In a small robot arm, this part joins the upper arm's tube to the shoulder joint's housing.

Datum: the end face of the housing's mouth, z toward the tube.
- Housing mouth: 82 mm across outside, bore 74 mm, 8.3 mm deep. Twelve M3 countersunk screws enter radially, evenly spaced, at z −4.2. A rubber band 1.2 mm thick covers their heads, stretched into a rebate 80.4 mm across that is open at z 0; the part must keep the band from slipping off there.
- Tube: 65 mm outside, starting at z 15, bored to 60 mm for its first 19 mm.
- Worst load: 84 N m of bending, when the joint's brake slips.
- Four wires pass through the middle, held by a rubber disc that is cut to suit the part.
- The two axes must line up, and the joint with the tube is never opened again; the one with the housing is, for service.
- Clean outside, without ledges that hold dust.
- 60 a year.

Everything is round and the two seats must share one axis, so the ring is turned from 6061 bar.

Toward the housing it has a spigot of 73.96 mm, 7.9 mm long, which slides into the 74 mm mouth. Its wall is 5.5 mm, so that the twelve radial M3 threads have enough length. At 84 N m the most loaded screw takes 2 × 84 / (12 × 0.037) = 380 N.

The tube's end is permanent, so I bond it. The lap is 18 mm long with 0.03 mm for adhesive all round. Bending shears the bond by 84,000 / (π × 30² × 18) = 1.7 MPa, which is low. Two 4 mm dowel holes, a quarter turn apart, are reamed right through the wall, so that pins hold the tube if the adhesive ages.

Between the seats a cone narrows from 83 to 65 mm without a step. Its wide end stands (83 − 80.4) / 2 = 1.3 mm above the floor of the housing's rebate, the first 0.8 mm as a flat shoulder and the rest as a chamfer. That covers the 1.2 mm rubber band's edge and keeps it in place. The 53 mm bore leaves 3.5 mm of wall under the lap, and seats the rubber disc.

CAD program (OpenSCAD, mm):

```openscad
// Shoulder ring. Flared end of a link tube: one spigot is screwed into a mouth, the other bonded and dowelled into the tube.

$fn = 192;

SLIP = 0.04;
BOND = 0.06;

r = 42;  // barrel
screws = [3, 8, 12, 4.2, 8.3];  // round the mouth: thread, length, count, distance from the face, band's width
mouth_r = r - 1;
spigot_r = mouth_r - 4;
band = screws[4];
spigot_l = band - 0.4;

FLANGE_RIM = 5.5;
UPPER_TUBE = 65;
TUBE_WALL = 3;
TUBE_LAP = 18;
SHOULDER_FLARE = 15;
LINK_PIN = [4, 8];
LINK_PIN_Z = 6.5;
LINK_PIN_START = -90;  // two dowels, a quarter turn apart, at the back of each ring
LINK_PIN_WAY = LINK_PIN[1] + 2;

tube_d = UPPER_TUBE;
flare = SHOULDER_FLARE;

spigot = spigot_r - SLIP / 2;
lap = tube_d / 2 - TUBE_WALL + 0.5 - BOND / 2;
hole = min(tube_d / 2 - TUBE_WALL - 3, spigot_r - FLANGE_RIM - 0.5);
chamfer = 0.5;

// Half section of corners (r, z).
module section() {
    top = flare + TUBE_LAP;
    rim = mouth_r + 0.5;
    polygon([
        [spigot - FLANGE_RIM, -spigot_l],
        [spigot - chamfer, -spigot_l],
        [spigot, -spigot_l + chamfer],
        [spigot, 0],
        [rim - chamfer, 0],
        [rim, chamfer],
        [rim, flare * 0.25],
        [tube_d / 2 + 1, flare * 0.75],
        [tube_d / 2, flare],
        [lap, flare],
        [lap, top - chamfer],
        [lap - chamfer, top],
        [hole + chamfer, top],
        [hole, top - chamfer],
        [hole, 3],
        [spigot - FLANGE_RIM, 0]
    ]);
}

// A hole drilled inward from radius r, at height z and the given angle.
module radial_bore(d, depth, r, z, angle) {
    rotate([0, 0, angle])
        translate([r - depth, 0, z])
            rotate([0, 90, 0])
                cylinder(d = d, h = depth);
}

difference() {
    rotate_extrude() section();

    // screws round the module's mouth
    for (k = [0 : screws[2] - 1])
        radial_bore(screws[0], FLANGE_RIM + 0.3, spigot_r, -screws[3], (180 + 360 * k) / screws[2]);

    // reamed right through the wall
    for (k = [0, 1])
        radial_bore(LINK_PIN[0], LINK_PIN_WAY, tube_d / 2, flare + LINK_PIN_Z, LINK_PIN_START + 90 * k);
}
```
